A drone's shallow V tail needs its lower skin. It spans 746, rises 10.7° to each side, and stands on a pylon at the centre (x 0, y aft from the nose). The chord runs from y 1151 to 1345 at the centre and from y 1277 to 1374 at x ±335. An upper skin meets it all round, over a spar and ribs. On the centre line two bosses 9 in diameter come down to the pylon at y 1186 and 1279, with a 24 × 9 socket lengthwise at y 1252. Each side has a control surface 256 long and 36 deep, centred at x 198, and a servo cover of 54 × 38 whose shaft is near x 118, y 1272. The whole tail carries 40 N up or down, and is taken off for transport. Sun is normal; 150 a year.

The bending is greatest at the centre, where the pylon holds the tail, so a seam there would be in the worst place. At 746 mm the skin is small enough to form in one piece from tip to tip.

It is ABS, 0.8 mm thick, formed in a female mould that gives the outside a smooth face. That face is painted white, because bare ABS turns brittle in the sun. Over about the last 4 mm before the trailing edge the inside is sanded flat, from 0.8 mm down to 0.5 mm, so that the two skins close there. The V has no crease: the middle 120 mm is rounded to a radius of 323 mm, so the sheet is not thinned over an edge and the spar can follow it. The tips curl up at the ends.

Openings are routed or drilled from above, and the two sides mirror each other. The bosses pass 9.5 mm holes and seat on the pylon themselves, so the screws do not squeeze the skin. The socket has a 25 × 10 mm hole. The servo covers have 0.4 mm of clearance on each side, and the control surfaces 1.2 mm at each end.

The part in build123d (millimetres):

```python
"""Tail bottom."""

import math
from bisect import bisect
from dataclasses import dataclass
from functools import cache
from itertools import pairwise
from build123d import *

WING_WALL = 0.8
SEAM = 0.1  # half the bond line between two half shells
BOND = 0.12  # bond line between a frame and its skin
LEAN = 0.05  # draft at the rim of a half shell, as a slope
LAND = 0.5  # half the thickness of a trailing edge
PAST = 0.6  # how far a hollow runs past the rim of its half shell
WING_TOP = ((0, 0), (0.6, 1.35), (2.5, 2.9), (7.5, 5), (15, 6.6), (30, 7.8), (45, 7.4), (65, 5.2))
WING_BOTTOM = ((0, 0), (0.6, 1.2), (2.5, 2.3), (7.5, 3.5), (15, 4.1), (28, 4.15), (42, 3.6))
TAIL_TOP = ((0, 0), (0.6, 1.2), (2.5, 2.4), (7.5, 3.9), (15, 5), (30, 5.6), (45, 5.1), (60, 4))
TAIL_BOTTOM = ((0, 0), (0.6, 1.2), (2.5, 2.4), (7.5, 3.9), (15, 4.9), (25, 5.3), (36, 4.9))


@dataclass(frozen=True)
class Panel:
    """One side of a wing or tailplane. Its rows are x, leading edge, trailing edge."""
    top: tuple
    bottom: tuple
    runs: tuple  # rows, from the root out; a run of two is straight
    height: float  # of the chord at the centre line and at y = datum
    datum: float
    incidence: float
    dihedral: float
    centre_radius: float
    tip_radius: float
    flap: tuple  # the control surface: x of its middle, length, chord; then its servo's place along it and its throw


WING_ROOT_X, WING_TE, TIP_THINNING = 108, 700, 0.6
WING = Panel(WING_TOP, WING_BOTTOM, (
    ((50, 418, WING_TE), (1150, 564, WING_TE)),
    ((1150, 564, WING_TE), (1168, 568, 701), (1185, 575, 704), (1200, 583, 708), (1214, 594, 712), (1226, 608, 716), (1236, 625, 719), (1244, 645, 721), (1250, 674, 723))),
    height=239, datum=WING_TE, incidence=2, dihedral=0, centre_radius=0, tip_radius=131, flap=(850, 500, 40, -205, 20))
TAIL = Panel(TAIL_TOP, TAIL_BOTTOM, (
    ((-60, 1174, 1355), (-40, 1164, 1351), (-20, 1155, 1347), (0, 1151, 1345), (20, 1155, 1347), (40, 1164, 1351), (60, 1174, 1355)),
    ((60, 1174, 1355), (335, 1277, 1374)),
    ((335, 1277, 1374), (344, 1282, 1377), (352, 1290, 1382), (359, 1301, 1387), (365, 1315, 1391), (370, 1334, 1395), (373, 1354, 1398))),
    height=261, datum=0, incidence=0, dihedral=10.7, centre_radius=323, tip_radius=68, flap=(198, 256, 36, -87, 22))
BOOM_X = 402
PLAY = 0.2
CUTTER_R = 1.6
POST_HOLE = 9.5
HEAD_HOLE = 10.2
SMALL_PLUG = (24, 9)
BOOM_PLUG = (44, 11)
BOOM_PLUG_Y = 542.5
BOOM_POSTS = ((512, 500, 519, 237, 258.5), (641, 606, 652, 238.6, 246.5))  # screw y, front, back, bottom, top
ESC_BAY_X = 540
ESC_BAY_AT = 0.29
ESC_FRAME = (204, 52)
ESC_COVER = (196, 44, 1.5)
TAIL_PLUG_Y = 1252
TAIL_POSTS = ((1186, 1175, 1197, 252.8, 267.5), (1279, 1268.5, 1289.5, 257.5, 264))
LATCH = (45, 22, 8)
LATCH_YS = (497, 644)
LATCH_PROUD = 0.2
TAPE = (18, 0.3)
FLAP_GAP = 0.5
FLAP_END_GAP = 1.2
SERVO = (30, 30, 10)
SERVO_COVER = (-15, 39, -11, 27)
PUSHROD = 51


def blend(rows, at):
    """The row at that place, on smooth curves that never overshoot the given rows."""
    steps = [b[0] - a[0] for a, b in pairwise(rows)]
    k = min(max(bisect([row[0] for row in rows], at) - 1, 0), len(steps) - 1)
    t, h, row = (at - rows[k][0]) / steps[k], steps[k], []
    for column in list(zip(*rows))[1:]:
        rates = [(b - a) / step for (a, b), step in zip(pairwise(column), steps)]
        slopes = [rates[0], *(2 * p * q / (p + q) if p * q > 0 else 0 for p, q in pairwise(rates)), rates[-1]]
        row.append((1 + 2 * t) * (1 - t) ** 2 * column[k] + t * (1 - t) ** 2 * h * slopes[k] + t * t * (3 - 2 * t) * column[k + 1] + t * t * (t - 1) * h * slopes[k + 1])
    return row


def closed(curve, *corners):
    """A section: the curve, then straight lines through the corners and back."""
    return Wire([curve, *(Edge.make_line(a, b) for a, b in pairwise([curve @ 1, *corners, curve @ 0]))])


def foil(half, front, back, inset=0, past=0):
    """Half an aerofoil as (y, height): the points of its curve, the curve's end tangents and parameters, and the corners of its flat rear."""
    chord, slope = back - front, half[-1][1] / (100 - half[-1][0])
    marks = [math.sqrt(x) for x, _ in half]
    points = [Vector(front + x * chord / 100, h * chord / 100 + LAND * min(x / 7.5, 1)) for x, h in half]
    ways = [Vector(LEAN, 1) * (points[1].Y / marks[1]), Vector(1, -slope) * (chord * marks[-1] / 50)]
    curve = Edge.make_spline(points, ways, parameters=marks, scale=False)
    points = [p - Vector(-t.Y, t.X) * inset for p, t in ((p, curve.tangent_at(p)) for p in points)]
    foot = Vector(points[0].X - LEAN * past, -past)
    if inset:
        return [foot, *points[1:]], ways, marks, [Vector(points[-1].X + (points[-1].Y + past) / slope, -past)]
    corners = [Vector(back, LAND), Vector(back + LEAN * past, -past)]
    return (points, ways, marks, [*corners, foot]) if past > SEAM else ([foot, *points[1:]], ways, marks, corners)


def foil_section(place, *sizes):
    points, ways, marks, corners = foil(*sizes)
    tangents = [place(way) - place(Vector()) for way in ways]
    return closed(Edge.make_spline([place(p) for p in points], tangents, parameters=marks, scale=False), *map(place, corners))


def swept(inset, slope):
    """How much further back a hollow starts behind a leading edge with this sweep."""
    return inset * (math.hypot(1, slope) - 1)


def panel_row(panel, x):
    """Leading and trailing edge at x."""
    run = next((run for run in panel.runs if abs(x) <= run[-1][0]), panel.runs[-1])
    return blend(run, abs(x))


def panel_slope(panel, x):
    """The angle at which the panel rises at x, in radians."""
    x, straight, tip = abs(x), math.sin(math.radians(panel.dihedral)), panel.runs[-1][0][0]
    if x < panel.centre_radius * straight:
        return math.asin(x / panel.centre_radius)
    return math.asin(straight + max(x - tip, 0) / panel.tip_radius)


def panel_seam(panel, x, y):
    """The height of the seam between the two skins: a round centre, a straight run and a curled tip."""
    x, dihedral, slope = abs(x), math.radians(panel.dihedral), panel_slope(panel, x)
    inner, tip = panel.centre_radius * math.sin(dihedral), panel.runs[-1][0][0]
    rise = panel.centre_radius * (1 - math.cos(min(slope, dihedral))) + max(min(x, tip) - inner, 0) * math.tan(dihedral)
    rise += panel.tip_radius * (math.cos(dihedral) - math.cos(max(slope, dihedral)))
    return panel.height + rise + (panel.datum - y) * math.tan(math.radians(panel.incidence))


def panel_place(panel, x, up):
    """Puts a point (y, height) of the upper (1) or lower (-1) half aerofoil at x; the upper one leans with the curl of the tip."""
    slope = panel_slope(panel, x)
    lean = max(slope - math.radians(panel.dihedral), 0) if up > 0 else 0
    rise = Vector(-math.copysign(math.sin(lean), x), 0, up * math.cos(lean)) / math.cos(slope - lean)
    return lambda p: Vector(x, p.X, panel_seam(panel, x, p.X)) + rise * (p.Y + SEAM)


def panel_section(panel, x, up, inset=0, past=0):
    """The half aerofoil at x; the lower one grows slimmer along the curled tip."""
    (front, back), half, (start, *_), (end, *_) = panel_row(panel, x), panel.top if up > 0 else panel.bottom, panel.runs[-1][0], panel.runs[-1][-1]
    if abs(x) > start:
        half = [(along, height * (1 - (up < 0) * TIP_THINNING * ((abs(x) - start) / (end - start)) ** 1.5)) for along, height in half]
        front += swept(0.65 * inset, panel_row(panel, abs(x) + 0.5)[0] - panel_row(panel, abs(x) - 0.5)[0])
    return foil_section(panel_place(panel, x, up), half, front, back, inset, past)


@cache
def panel_half(panel, up, inset=0, past=0):
    """The upper (1) or lower (-1) half of a wing, or of the whole tailplane."""
    runs = [[row[0] for row in run] for run in panel.runs]
    runs[-1][-1] -= (0.7 if up > 0 else 1.3) * inset
    if runs[0][0] < 0:
        runs += [[-x for x in run] for run in runs[1:]]
    with BuildPart() as half:
        for run in runs:
            add(Solid.make_loft([panel_section(panel, x, up, inset, past) for x in run], ruled=len(run) == 2))
    return half.part


def skin_point(panel, x, y, up, inset=0):
    """The point of the upper (1) or lower (-1) skin at x, y."""
    section = panel_section(panel, x, up, inset)
    hits = [point for edge in section.edges() for point in edge.intersect(Plane.XZ.offset(-y)) or []]
    return Vector(max(hits, key=lambda point: up * point.Z))


def skin_plane(panel, x, y, up, sweep=0, inset=0):
    """The plane that touches a skin at x, y, facing up; its x axis runs outboard with that sweep, as a slope."""
    origin = skin_point(panel, x, y, up, inset)
    outboard = skin_point(panel, x + 20, y + 20 * sweep, up, inset) - origin
    aft = skin_point(panel, x, y + 1, up, inset) - skin_point(panel, x, y - 1, up, inset)
    return Plane(origin, outboard, outboard.cross(aft))


@cache
def wing_latch_planes():
    """The top faces of a wing's two latches: x runs outboard from the root."""
    return [skin_plane(WING, WING_ROOT_X, y, 1).offset(LATCH_PROUD) for y in LATCH_YS]


@cache
def flap_plane(panel):
    """On the upper skin at the middle of the hinge line: x runs outboard along it, y aft."""
    x, _, chord = panel.flap[:3]
    sweep = (panel_row(panel, x + 10)[1] - panel_row(panel, x)[1]) / 10
    return skin_plane(panel, x, panel_row(panel, x)[1] - chord, 1, sweep)


@cache
def flap_wedge(panel):
    """The surface's thickness at the hinge, the angle between its skins, and its chord along the upper one."""
    top, x = flap_plane(panel), panel.flap[0]
    back = panel_row(panel, x)[1]
    a, b = (top.to_local_coords(skin_point(panel, x, back - ahead, -1)) for ahead in (30, 5))
    slope = (b.Z - a.Z) / (b.Y - a.Y)
    return a.Y * slope - a.Z, math.atan(slope), top.to_local_coords(skin_point(panel, x, back - 0.01, 1)).Y


def flap_floor(panel):
    """On the lower skin under the middle of the hinge line, facing into the wing."""
    thickness, wedge, _ = flap_wedge(panel)
    return flap_plane(panel).location * Pos(0, 0, -thickness) * Rot(math.degrees(wedge), 0, 0)


HINGE_DEPTH = WING_WALL + TAPE[1] / 2
SERVO_Z = WING_WALL + BOND + SERVO[2] / 2


def hinge_above_floor(panel):
    """The hinge line's y and z, seen from the lower skin."""
    thickness, wedge, _ = flap_wedge(panel)
    return (thickness - HINGE_DEPTH) * math.sin(wedge), (thickness - HINGE_DEPTH) * math.cos(wedge)


def servo_place(panel):
    """On the lower skin under the servo's shaft. Arm, pushrod and horn make a parallelogram with the hinge."""
    y, z = hinge_above_floor(panel)
    return flap_floor(panel) * Pos(panel.flap[3], y - math.sqrt(PUSHROD ** 2 - (z - SERVO_Z) ** 2), 0)


def seen_from_above(place, left, right, front, back, radius, depth=0):
    """A rectangle of a sloping plane as the router meets it."""
    corners = [(place * Pos(x, y, depth)).position for x, y in ((left, front), (right, front), (right, back), (left, back))]
    with BuildSketch() as sketch:
        Polygon(*((corner.X, corner.Y) for corner in corners), align=None)
        fillet(sketch.vertices(), radius)
    return sketch.sketch


def chord_y(panel, x, share):
    front, back = panel_row(panel, x)
    return front + share * (back - front)


@cache
def esc_bay():
    """Under the middle of the controllers' frame, which rests on the lower skin along both its rails: x runs outboard, y aft."""
    def rails(x):
        return [skin_point(WING, x, chord_y(WING, x, ESC_BAY_AT) + way * ESC_FRAME[1] / 2, -1, WING_WALL + BOND) for way in (-1, 1)]
    (front, rear), (outer_front, outer_rear) = rails(ESC_BAY_X), rails(ESC_BAY_X + ESC_FRAME[0] / 2)
    outboard = outer_front + outer_rear - front - rear
    return Plane((front + rear) / 2, outboard, outboard.cross(rear - front)).location


def panel_openings(panel, up):
    """Everything that is routed out of the upper (1) or lower (-1) skin of a wing or of the tailplane."""
    _, length, chord = panel.flap[:3]
    end = length / 2 + FLAP_END_GAP
    with BuildSketch() as openings:
        add(seen_from_above(flap_plane(panel).location if up > 0 else flap_floor(panel), -end, end, -FLAP_GAP, chord + 12, CUTTER_R))
        if up < 0:
            left, right, front, back = SERVO_COVER
            add(seen_from_above(servo_place(panel), left - 0.4, right + 0.4, front - 0.4, back + 0.4, 3, WING_WALL / 2))
            spot, size = ((BOOM_X, BOOM_PLUG_Y), BOOM_PLUG) if panel is WING else ((0, TAIL_PLUG_Y), SMALL_PLUG)
            with Locations(spot):
                RectangleRounded(size[1] + 1, size[0] + 1, 2)
            if panel is WING:
                half_length, half_width = (side / 2 + 0.4 for side in ESC_COVER[:2])
                add(seen_from_above(esc_bay(), -half_length, half_length, -half_width, half_width, 4.4, -WING_WALL))
        if panel is TAIL:
            mirror(about=Plane.YZ)
        elif up > 0:
            for plane in wing_latch_planes():
                add(seen_from_above(plane.location, -8, LATCH[0] + PLAY, -LATCH[1] / 2 - PLAY, LATCH[1] / 2 + PLAY, CUTTER_R, -0.6))
    return openings.sketch


def panel_screws(panel):
    """Where the boom's or the pylon's two screws pass."""
    return [(BOOM_X, post[0]) for post in BOOM_POSTS] if panel is WING else [(0, post[0]) for post in TAIL_POSTS]


@cache
def panel_shell(panel, up):
    with BuildPart() as shell:
        add(panel_half(panel, up))
        add(panel_half(panel, up, WING_WALL, PAST), mode=Mode.SUBTRACT)
        if panel is WING:
            split(bisect_by=Plane.YZ.offset(WING_ROOT_X))
    return shell.part


@cache
def panel_skin(panel, up):
    with BuildPart() as skin:
        add(panel_shell(panel, up))
        with BuildSketch():
            add(panel_openings(panel, up))
            with Locations(*panel_screws(panel)):
                Circle((HEAD_HOLE if up > 0 else POST_HOLE) / 2)
        extrude(amount=400, dir=(0, 0, 1), mode=Mode.SUBTRACT)
    return skin.part


result = panel_skin(TAIL, -1)
```
